A drone motor has to sit on the end of an arm tube. Datum: the point where the motor's axis meets the tube's, x outward, z up.

- Tube: 25 mm diameter with a 1 mm wall, ending at x = 20, with an upright 5.2 mm hole at x = -20. A speed controller fills the bore there; at the hole it has a groove, whose floor lies 9.5 mm from the tube's axis. A separate cap grips the tube from below, parted at z = 0 with a 0.2 mm gap.
- Motor: flat base of 58 mm at z = 16. Four M3 screws at x = ±13.5, y = ±21 come up from the cap, in metal sleeves of 5 mm diameter that take the clamping force.
- Its three leads leave outward at x = 25, z = 19, bend down and turn back into the tube's open end.
- The turning can is 68 mm across and starts at z = 24. The gap below it needs shielding from knocks on the outer side.

Thrust is 59 N, torque 1.6 N m. Keep within x = 60, since the folded arm hangs close to the ground. 6,000 a year, outdoors.

One moulding in PA6-GF30 can be saddle, motor seat and guard together, which 6,000 a year justifies. Since the sleeves take the screw force, creep of the nylon does not loosen the motor.

The upper half of the tube's seat carries a 5 mm peg that fixes position and angle. Four 9.4 mm bosses surround the sleeves, and pockets beside the tube keep the block from becoming one thick lump.

A 2.5 mm floor spreads out from the saddle, stiffened by 2.4 mm gussets. At its edge stands a guard 3 mm thick, from z = 11 to 24, just up to the can's lower edge. It reaches x = 55 and is open toward the arm, since only the outer side needs shielding.

A 25 x 20 mm window lets the leads down, and a lip past the tube's end keeps them off the sawn edge. The floor has four more round openings, and the guard a 6 mm eye.

The part in CadQuery (millimetres):

```python
"""Motor mount."""

from math import cos, radians, sin, tan
import cadquery as cq

DRAFT = 1
RIB_DRAFT = 0.6
CORNER_R, RIB_ROOT_R = 1.2, 0.8  # inside corners of the mouldings, between walls and at ribs
CLAMP_GAP = 0.2  # the screws close it, and then clamp through the metal sleeves
TUBE_D, TUBE_WALL, TUBE_END = 25, 1, 20
MOUNT_X, MOUNT_D, SEAT_Z, MOUNT_WALL = (-30, 22), 30, 16, 2.5
GUARD_R, GUARD_SHIFT, GUARD_FROM, GUARD_Z = 52, 3, -10, (11, 24)
GUARD_EYE_D, GUARD_EYE_Z = 6, 18.5
GUSSET_T, GUSSET_FULL = 2.4, 30
MOTOR_HOLES, BOSS_TIE, MOUNT_CORING = (27, 42), 4, 5.5
MOUNT_PEG_X = -20
MOUNT_PEG_D = 5
MOUNT_PEG_L = 3
MOUNT_BOSS = 9.4
LIMITER_D = 5
UP = (0, 0, 1)
DOWN = (0, 0, -1)
IN = (-1, 0, 0)
SIDES = (1, -1)


def slope(angle):
    return tan(radians(angle))


def rod(at, way, d, length, draft=0):
    """A round boss or hole; it narrows by its draft."""
    at, way = cq.Vector(*at), cq.Vector(*way)
    if draft:
        return cq.Solid.makeCone(d / 2, d / 2 - length * slope(draft), length, at, way)
    return cq.Solid.makeCylinder(d / 2, length, at, way)


def swung(r, angle):
    return r * cos(radians(angle)), r * sin(radians(angle))


def corners(w, h):
    return [(s * w / 2, t * h / 2) for s in SIDES for t in SIDES]


MOUNT_HOLES = corners(*MOTOR_HOLES)
MOUNT_PART = SEAT_Z - MOUNT_WALL / 2


def tube_seat():
    """The room for the tube; the lip beyond it keeps the leads off the sawn edge."""
    r, lip = TUBE_D / 2, TUBE_D / 2 - TUBE_WALL - 0.3
    return (
        cq.Workplane("XY")
        .polyline([(-70, 0), (40, 0), (40, lip), (TUBE_END + 0.8, lip), (TUBE_END + 0.4, r), (-70, r)])
        .close()
        .revolve(360, (0, 0), (1, 0))
    )


def saddle_plan(inset):
    """The saddle's outline, with its walls drawn in by the inset."""
    half = MOUNT_D / 2 + 0.2
    back, front, end = MOUNT_X[0] + inset, MOUNT_X[1] - inset, GUARD_R + 6 - inset
    outer, inner = half - inset, half - GUSSET_T + inset
    outline = [
        (back, -outer), (end, -outer), (end, -inner), (front, -inner),
        (front, inner), (end, inner), (end, outer), (back, outer), (back, -outer),
    ]
    root = cq.selectors.BoxSelector(
        (-MOUNT_X[1] - 0.1, -MOTOR_HOLES[1] / 2 + 0.1, -1),
        (MOUNT_X[1] + 0.1, MOTOR_HOLES[1] / 2 - 0.1, 1),
    )
    return (
        cq.Sketch()
        .polygon(outline)
        .rect(GUSSET_T - 2 * inset, 2 * GUARD_R + 8 - 2 * inset)
        .push([(s * MOTOR_HOLES[0] / 2, 0) for s in SIDES])
        .rect(BOSS_TIE - 2 * inset, MOTOR_HOLES[1])
        .reset()
        .push(MOUNT_HOLES)
        .circle(MOUNT_BOSS / 2 - inset)
        .reset()
        .clean()
        .vertices(root)
        .fillet(RIB_ROOT_R + 0.1 + inset)
        .reset()
    )


def mount_saddle():
    """The block over the tube with its gussets and screw bosses, blended into the mount's floor; upside down, from the floor's underside."""
    under = SEAT_Z - MOUNT_WALL
    depth = under - CLAMP_GAP / 2
    reach = GUARD_R + 8
    # the gussets run out toward the guard
    runout = (
        cq.Workplane("XZ")
        .polyline([
            (GUSSET_FULL, under),
            (GUARD_R, under - GUARD_Z[0] - 1),
            (GUARD_R + 5, -MOUNT_WALL),
            (GUARD_R + 5, under),
        ])
        .close()
        .revolve(200, (0, 0), (0, 1))
        .rotate((0, 0, 0), (0, 0, 1), -100)
    )
    return (
        cq.Workplane("XY")
        .placeSketch(
            saddle_plan(0),
            saddle_plan(depth * slope(DRAFT)).moved(cq.Location(cq.Vector(0, 0, depth))),
        )
        .loft(ruled=True)
        .union(rod((0, 0, 0), DOWN, 2 * GUARD_R + 24, MOUNT_WALL / 2))
        .edges(cq.selectors.BoxSelector((-reach, -reach, -0.1), (reach, reach, 0.1), boundingbox=True))
        .fillet(RIB_ROOT_R)
        .cut(runout)
        .intersect(cq.Workplane(obj=rod((GUARD_SHIFT, 0, -1), UP, 2 * GUARD_R - 3, depth + 1)))
    )


def make_motor_mount():
    under = SEAT_Z - MOUNT_WALL

    # the guard's two ends lean away from the parting
    ends = (
        cq.Workplane("XZ")
        .polyline([(GUARD_FROM + 2, 0), (-60, 0), (-60, 30), (GUARD_FROM + 4, 30), (GUARD_FROM, MOUNT_PART)])
        .close()
        .extrude(60, both=True)
        .cut(cq.Workplane(obj=rod((GUARD_SHIFT, 0, 0), UP, 2 * GUARD_R - 10, 30)))
    )

    rings = []
    for z in GUARD_Z:
        way = UP if z > MOUNT_PART else DOWN
        at, height = (GUARD_SHIFT, 0, MOUNT_PART), abs(z - MOUNT_PART)
        outside = cq.Workplane(obj=rod(at, way, 2 * GUARD_R, height, DRAFT))
        rings.append(outside.cut(cq.Workplane(obj=rod(at, way, 2 * (GUARD_R - 3), height, -DRAFT))))
    mount = rings[0].union(rings[1]).faces("<Z or >Z").edges().fillet(1)

    r = GUARD_R - 2
    floor_edges = cq.selectors.BoxSelector(
        (GUARD_SHIFT - r, -r, under - 0.1), (GUARD_SHIFT + r, r, SEAT_Z + 0.1), boundingbox=True
    )
    mount = (
        mount.union(cq.Workplane(obj=rod((GUARD_SHIFT, 0, under), UP, 2 * (GUARD_R - 1), MOUNT_WALL)))
        .edges(floor_edges)
        .fillet(CORNER_R)
        .union(mount_saddle().rotate((0, 0, 0), (1, 0, 0), 180).translate((0, 0, under)))
    )

    side = [(60, 60), (GUARD_FROM + 0.1, 60), (GUARD_FROM + 0.1, 36), (-20, 25), (MOUNT_X[0], 16.5)]
    outline = [(x, s * y) for s in SIDES for x, y in side[::s]]
    mount = mount.intersect(cq.Workplane("XY").polyline(outline).close().extrude(30)).cut(ends)

    # for the motor's leads
    window = (
        cq.Workplane("XY", origin=(37.4, 0, under))
        .rect(25.4, 20)
        .extrude(MOUNT_WALL)
        .edges("|Z")
        .fillet(3)
    )
    openings = (
        cq.Workplane("XY", origin=(0, 0, under))
        .pushPoints([swung(40, s * a) for s in SIDES for a in (40, 70)])
        .circle(8)
        .extrude(MOUNT_WALL)
    )
    mount = mount.cut(window).cut(openings)

    for x, y in MOUNT_HOLES:
        mount = mount.cut(cq.Workplane(obj=rod((x, y, SEAT_Z), DOWN, LIMITER_D + 0.1, SEAT_Z, -RIB_DRAFT)))
    mount = mount.cut(tube_seat())

    for s in SIDES:  # cored out beside the tube
        coring = (
            cq.Workplane("XY", origin=(sum(MOUNT_X) / 2, s * 10.6, SEAT_Z - MOUNT_CORING))
            .placeSketch(cq.Sketch().rect(MOUNT_X[1] - MOUNT_X[0] - 5.6, 3.4).vertices().fillet(CORNER_R))
            .extrude(MOUNT_CORING, taper=-3)
            .faces("<Z")
            .edges()
            .fillet(RIB_ROOT_R)
        )
        mount = mount.cut(coring)

    peg = rod((MOUNT_PEG_X, 0, TUBE_D / 2 + 0.5), DOWN, MOUNT_PEG_D, MOUNT_PEG_L, DRAFT)
    eye = rod((GUARD_SHIFT + GUARD_R, 0, GUARD_EYE_Z), IN, GUARD_EYE_D, 5, DRAFT)
    return mount.union(cq.Workplane(obj=peg)).cut(cq.Workplane(obj=eye))


result = make_motor_mount()
```
